A robot's round base is wrapped in a thin ABS drum, 247 mm in inner radius. Inside it lies a steel chassis plate of 243 mm radius. We need a link between the two at four places round the edge, so that knocks on the drum go into the plate.

The link rests on the plate's top face. At each place the plate has one M4 thread, 235 mm from the robot's axis, reached from above. The drum may carry no visible screw there, and it grows and shrinks a little with temperature.

The worst knock is the robot driving against a wall with both motors at their peak. That is 420 N, and it may all land on one link. Yearly need: 1,200.

With no screw allowed through the drum, the link has to be bonded, and ABS on ABS bonds well. I rout it from 8 mm sheet, since ABS under a laser melts, chars and gives off poisonous fumes; the flat shape needs no tool of its own.

The outer edge is an arc of 247 mm radius, 50 mm wide, so it lies against the drum over about 400 mm². At 420 N that is only 1 MPa. The piece reaches 20 mm inwards, which puts the screw hole 12 mm from the drum and 8 mm from the inner edge, enough for the whole screw head to bear.

The hole is drilled 5 mm for the M4 screw, which leaves the drum half a millimetre to move each way. If the rib slides until it meets the screw, the hole's wall sees 420 / (4 × 8) = 13 MPa, well within ABS.

The part in CadQuery (millimetres):

```python
"""Drum rib. Bonded inside the drum and screwed to the chassis plate, which so takes the knocks"""

import cadquery as cq

WALL = 3  # plastic covers
PLASTIC_HOLE = 5
BASE_R = 250
DRUM_RIB_R = 227
DRUM_RIB_W = 50
DRUM_RIB_SCREW_R = 235
RIB_T = 8


rib = (
    cq.Workplane("XY")
    .circle(BASE_R - WALL)
    .extrude(RIB_T)
    .intersect(
        cq.Workplane("XY")
        .center(-DRUM_RIB_R - BASE_R / 2, 0)
        .rect(BASE_R, DRUM_RIB_W)
        .extrude(RIB_T)
    )
    .faces(">Z")
    .workplane(origin=(0, 0, RIB_T))
    .pushPoints([(-DRUM_RIB_SCREW_R, 0)])
    .hole(PLASTIC_HOLE)
)

result = rib
```
